Needed: a part that holds two 6003 ball bearings apart on a short drive shaft.

The housing has a 20 mm long land between its bearing seats, with a 30 mm bore, and both outer rings sit against it. The inner rings must end up the same distance apart, or the bearings are loaded against each other. The shaft is 17.01 mm in diameter there. The inner rings are 22.8 mm outside, and beyond that come the seals, which must not be touched.

The second bearing is pressed on until it meets your part; allow 2 kN for that. In service it turns with the shaft at up to 375 rpm and carries next to nothing. It lies enclosed between sealed bearings. 120 a year.

Length is the one size that matters: 20 mm, equal to the housing's land, with both faces square. Inner and outer rings then stand equally far apart.

The rest follows from the rings. A bore of 17.2 mm slides over the 17.01 mm shaft without a press. An outside diameter of 21 mm bears on the inner rings, stays 0.9 mm inside their edge and so clear of the seals, and leaves 4.5 mm to the housing.

The ring's face is π/4 × (21² − 17.2²) = 114 mm², so the 2 kN of pressing gives 18 MPa.

It is turned from C45 bar, parted off and faced to length. Oil is enough protection between two sealed bearings.

The part in CadQuery (millimetres):

```python
"""Bearing spacer."""

import cadquery as cq

BEARING_D = 17
BEARING_W = 10
END_T = 20
STUB_COLLAR = 21

SPACER_BORE, SPACER_L = BEARING_D + 0.2, 2 * (END_T - BEARING_W)

spacer = (
    cq.Workplane("XY")
    .circle(STUB_COLLAR / 2)
    .circle(SPACER_BORE / 2)
    .extrude(SPACER_L)
)

result = spacer
```
